This part carries a delivery robot's electronics between chassis and cargo frame. Datum: floor, middle, drive axle (x aft).

- Clamped by M8 bolts at x -180 and 370, y ±110, between 25 mm posts (tops z 220, edges chamfered 0.5 mm) and 40 mm tubes with 2 mm walls, which lie across and end at y ±227.5; up to 1.2 kN each.
- Units on M4 threads: computer, 90 x 186 pattern at (-272, 0); converter, 94 x 28 at (-70, 185); two drivers, 140 x 28 at (170, ±185).
- Boards 10 mm above its underside on M3: 100 x 70 at (-75, -80); 130 x 70 at (-68, 48), plus props at (-43.5, 83) and (-70, 13).
- Access from above to battery and switchgear: x 24–347, y ±90. The safety relay stands up through the tray there, to x 346.5 and z 250.5.
- Cable bushes for 30 mm holes: (50, ±182), (-141, -16).
- M4 screws pass down at x -148 and 325, y ±193.
- A trim bar, 10 wide, is bonded at z 255.5 round front and sides; body outline 850 x 480, corners cut 32 mm.
- 150 a year.

Everything here is flat-mounted, so one folded sheet does the work: 2 mm DC01, laser-cut with every hole, then bent and powder-coated. The clamped places only pass load through: an M8 bolt of grade 8.8, tightened to 25 N m, clamps with about 25 / (0.2 x 0.008) = 15,600 N. Its 13 mm head bears inside the tube, and through the 2 mm wall the force spreads at about 30 degrees, to 15.3 mm across. Less the 9 mm hole that is 120 mm², or 130 MPa. The load adds 1,200 N over a post's ring of 389 mm², or 3 MPa. That makes 133 MPa; DC01 yields at 140 MPa or more, and a thin sheet squeezed between flat steel faces bears more than its yield.

The walls rise 35.5 mm to the trim bar. They stand 2 mm inside the body's outline and follow its cut corners. At the front and sides they turn in by 9.5 mm, which stiffens the rim and gives the bar a seat for its glue. The rear has no bar and needs no return.

A hatch of 329 x 196 mm with 12 mm corners opens over battery and switchgear. Hands reach through it to lift out the battery, and edges left as the laser cuts them would be sharp: they are broken by 0.3 mm, above and below, before the tray is coated. What is left is a wide front floor and two side strips, where the units and cables lie.

Thin sheet holds no useful thread. The units therefore get 5.4 mm holes for clinch nuts and the boards 4.2 mm holes for clinched standoffs, all pressed in from below. This is done before coating, with their threads plugged, since powder in the holes would keep them out.

The model, in CadQuery:

```python
"""Tray."""

import math
import cadquery as cq

SIDES = (-1, 1)
UP = (0, 0, 1)
CLEAR = {3: 3.4, 4: 4.5, 5: 5.5, 6: 6.6, 8: 9}  # clearance holes, ISO 273 medium
CLINCH = {4: (5.4, 7.9, 2), 5: (6.4, 8.7, 2), 6: (8.7, 11, 4)}  # self-clinching nuts: hole, body, height
HALF_L, HALF_W, CORNER = 425, 240, 32
MITRE = math.tan(math.radians(22.5))
SEAM = 0.5  # between covers
EDGE_BREAK = 0.3  # on the laser-cut edges that a hand meets
NECK_BLOCK_XS = (-148, 325)
NECK_SCREW_Y = 193
COLUMN_FOOT = 268
TRAY_Z, TRAY_T, TRAY_INSET, TRAY_RETURN = 220, 2, 2, 9.5
HATCH_XS, HATCH_W = (20, 349), 196  # over the battery, its strap and all the switchgear
MOTOR_GROMMET, SENSOR_GROMMET, GROMMET_HOLE = (50, 182), (-141, -16), 30
BAND = 12
BAND_Z = COLUMN_FOOT - SEAM - BAND
SILL_XS = (-180, 370)
BEAM_Y = 110
COMPUTER_AT, COMPUTER_HOLES = (-272, 0), (90, 186)
DRIVER_ATS, DRIVER_HOLES = [(170, k * 185) for k in SIDES], (140, 28)
CONVERTER_AT, CONVERTER_HOLES = (-70, 185), (94, 28)
CONTROLLER_AT, CONTROLLER_SIZE = (-75, -80), (110, 80)
POWER_AT, POWER_SIZE, POWER_PROPS = (-68, 48), (140, 80), [(-24.5, -35), (2, 35)]  # two more screws bear the push on the terminals
BOARD_EDGE = 5
STANDOFF_D = 4.2


def plan(inset):
    """The robot's eight-sided plan, inset from its outside."""
    a, b, c = HALF_L - inset, HALF_W - inset, CORNER - inset * (2 - math.sqrt(2))
    return [(a, b - c), (a - c, b), (c - a, b), (-a, b - c), (-a, c - b), (c - a, -b), (a - c, -b), (a, c - b)]


def grid(size, centre=(0, 0)):
    """The four corners of a rectangle."""
    return [(centre[0] + i * size[0] / 2, centre[1] + j * size[1] / 2) for i in SIDES for j in SIDES]


def board_holes(size, centre=(0, 0)):
    return grid([v - 2 * BOARD_EDGE for v in size], centre)


POWER_HOLES = [*board_holes(POWER_SIZE), *POWER_PROPS]


def folded(plane, t, top, turned_in):
    """The section of a wall, bent up from the tray to an inside radius of its thickness."""
    section = cq.Workplane(plane).moveTo(-1, 0).lineTo(0, 0).tangentArcPoint((2 * t, 2 * t), relative=False)
    if turned_in:
        section = (
            section.lineTo(2 * t, top - 2 * t)
            .tangentArcPoint((0, top), relative=False)
            .lineTo(2 * t - TRAY_RETURN, top)
            .lineTo(2 * t - TRAY_RETURN, top - t)
            .lineTo(0, top - t)
            .tangentArcPoint((t, top - 2 * t), relative=False)
        )
    else:
        section = section.lineTo(2 * t, top).lineTo(t, top)
    return section.lineTo(t, 2 * t).tangentArcPoint((0, t), relative=False).lineTo(-1, t).close()


TRAY_UNITS = [*grid(COMPUTER_HOLES, COMPUTER_AT), *grid(CONVERTER_HOLES, CONVERTER_AT), *[p for at in DRIVER_ATS for p in grid(DRIVER_HOLES, at)]]
TRAY_STANDOFFS = [*board_holes(CONTROLLER_SIZE, CONTROLLER_AT), *[(POWER_AT[0] - u, POWER_AT[1] - v) for u, v in POWER_HOLES]]
BODY_POSTS = [(x, k * BEAM_Y) for x in SILL_XS for k in SIDES]
GROMMETS = [*[(MOTOR_GROMMET[0], k * MOTOR_GROMMET[1]) for k in SIDES], SENSOR_GROMMET]
NECK_SCREWS = [(x, k * NECK_SCREW_Y) for k in SIDES for x in NECK_BLOCK_XS]

t, corners = TRAY_T, plan(TRAY_INSET + 2 * TRAY_T)
top = BAND_Z - TRAY_Z

hatch = (
    cq.Workplane("XY", origin=(sum(HATCH_XS) / 2, 0, TRAY_Z))
    .rect(HATCH_XS[1] - HATCH_XS[0], HATCH_W)
    .extrude(t)
    .edges("|Z")
    .fillet(12)
)
in_hatch = cq.selectors.BoxSelector(
    (HATCH_XS[0] - 1, -HATCH_W / 2 - 1, TRAY_Z - 1),
    (HATCH_XS[1] + 1, HATCH_W / 2 + 1, TRAY_Z + t + 1),
)
tray = (
    cq.Workplane("XY", origin=(0, 0, TRAY_Z))
    .polyline(corners)
    .close()
    .extrude(t)
    .cut(hatch)
    .faces("|Z")
    .edges(in_hatch)
    .chamfer(EDGE_BREAK)  # above and below, before coating
)

for places, d in ((BODY_POSTS, CLEAR[8]), (TRAY_UNITS, CLINCH[4][0]), (TRAY_STANDOFFS, STANDOFF_D), (GROMMETS, GROMMET_HOLE), (NECK_SCREWS, CLEAR[4])):
    holes = cq.Workplane("XY", origin=(0, 0, TRAY_Z)).pushPoints(places).circle(d / 2).extrude(t)
    tray = tray.cut(holes)

for a, b in zip(corners, corners[1:] + corners[:1]):
    a, b = cq.Vector(*a, TRAY_Z), cq.Vector(*b, TRAY_Z)
    way, length = (b - a).normalized(), (b - a).Length
    plane = cq.Plane(origin=(a + b) * 0.5, xDir=way.cross(cq.Vector(*UP)), normal=way * -1)
    turned_in = length > 2 * CORNER and way.y < 0.5  # the sides and the front turn in under the band
    wall = folded(plane, t, top, turned_in).extrude(length / 2 - 0.5, both=True)
    closing = (  # the walls close up at the corners
        cq.Workplane(plane)
        .center(1.5 * t, top / 2)
        .rect(t, top - 4 * t - 1)
        .extrude(length / 2 + t * MITRE - 0.15, both=True)
    )
    tray = tray.union(wall).union(closing)

result = tray
```
